- Lower rear plate of a lab analyzer. It carries the mains inlet, data sockets and hose ports.
- Seen from the front: x from the middle, z from the bench; the skins start at z 30.
- Two frames hold it with M4 nuts at x ±446, z 58 and 88. Side panels have inner faces at x ±470. The panel above starts at z 100.5.
- All connections at z 70. Snap-in C14 inlet (body 47.2 x 27.4 mm) at x -380. Snap-in sockets (14.8 x 19.4) at -290, -255 and -225.
- M10 x 1 bulkhead hose ports at x -105, -70, -35, 178, 330 and 400.
- An M4 earth screw at x -330 belongs to the protective earth.
- Plugs and hoses are pulled by hand; drips are likely.
- 400 a year.

Everything here is a hole in a flat sheet, so I laser cut the plate and don't bend it. Steel, 1.5 mm thick, suits the snap-in sockets' latches and takes a safe earth connection.

It measures 939 x 70 mm, which leaves 0.5 mm to each side panel and to the panel above. The corners are rounded 2 mm. Openings are 0.2 mm over the bodies: 47.4 x 27.6 mm for the inlet and 15 x 19.6 mm for the three sockets. The hose ports get 10.5 mm holes, and their nuts clamp them. The nine fixing holes are 5.5 mm for M4 screws, so the plate can be shifted until its gaps are even.

Hands work round these edges, so they are broken on both sides, which also helps the powder coat to hold there against drips. The earth hole is 4.5 mm, and the coat is masked round it on the inside, so that a toothed washer meets bare metal.

Held by its four end screws alone, the plate would be too limp for plugs and hoses that are pulled by hand. Those screws are 892 mm apart, and a 50 N pull on the hose port at x -35 would load it with about 11,080 N mm. Its stiffness alone would let it bow some 177 mm, so it would hang between its screws like a rope: at a bow of 10 mm it would drag at each end with about 1,100 N, more than two M4 screws surely hold by friction. So it would bulge by about a centimetre, and its ends would slip in their wide holes.

Five more screws therefore hold its lower edge, at z 35 and x -380, -255, -70, 178 and 365. They go into the rear edge of the 10 mm aluminium base plate, which lies 0.5 mm behind the plate from z 30 to 40; 0.5 mm washers fill that gap. I ask the base plate's designer for five M4 threads there, 10 mm deep; M4 x 10 screws reach 8 mm into them. The middle of every plug and port is then within 50 mm of a screw. There a 50 N pull makes at most 2,500 N mm. A strip of the plate 50 mm wide takes that at about 130 MPa, which mild steel bears, and gives by some 0.7 mm.

The model, in CadQuery:

```python
"""Port plate, laid flat: x as in the brief, y is the brief's z (height above the bench); the outer face is at z = 0, the inner one at z = 1.5."""

import cadquery as cq

SIDES = (1, -1)  # right, left
CLEAR = {2: 2.4, 3: 3.4, 4: 4.5, 5: 5.5, 8: 9}  # clearance holes, ISO 273 medium

HALF_WIDTH = 475
SKIN_FOOT = 30  # the skins' lower edge, above the bench
SEAM = 0.5
PANEL_T = 1.5
CHEEK_T = 15
INNER = HALF_WIDTH - CHEEK_T
SIDE_T = 5
PORT_TOP = 100
PORT_SCREWS = [(s * (INNER - 14), z) for s in SIDES for z in (58, 88)]
PORT_FOOT_SCREWS = [(x, SKIN_FOOT + 5) for x in (-380, -255, -70, 178, 365)]  # into the base plate's rear edge, against the pull of plugs and hoses
INLET, NETWORK = (-380, 70), (-290, 70)
EARTH_STUD = (-330, 70)
FLOAT_SOCKETS = [(x, 70) for x in (-255, -225)]  # for the float switches of the water can and the waste can
WATER_PORTS = [(x, 70) for x in (330, -105, 400)]  # water in, the cold pot's condensate, pumped waste
DRAIN_PORTS = [(x, 70) for x in (-70, -35, 178)]  # each rinse well and the heated channel drain by a hose of their own


def make_port_plate():
    wide = HALF_WIDTH - SIDE_T - SEAM
    return (
        cq.Workplane("XY")
        .moveTo(0, (SKIN_FOOT + PORT_TOP) / 2)
        .rect(2 * wide, PORT_TOP - SKIN_FOOT)
        .extrude(PANEL_T)
        .edges("|Z")
        .fillet(2)
        .pushPoints([INLET])
        .rect(47.4, 27.6)  # fused IEC 60320 C14 inlet
        .cutBlind(PANEL_T)
        .pushPoints([NETWORK, *FLOAT_SOCKETS])
        .rect(15, 19.6)  # keystone modules
        .cutBlind(PANEL_T)
        .pushPoints(PORT_SCREWS + PORT_FOOT_SCREWS)
        .circle(5.5 / 2)
        .cutBlind(PANEL_T)
        .pushPoints([EARTH_STUD])
        .circle(CLEAR[4] / 2)
        .cutBlind(PANEL_T)
        .pushPoints(WATER_PORTS + DRAIN_PORTS)
        .circle(10.5 / 2)
        .cutBlind(PANEL_T)
    )


result = make_port_plate()
```
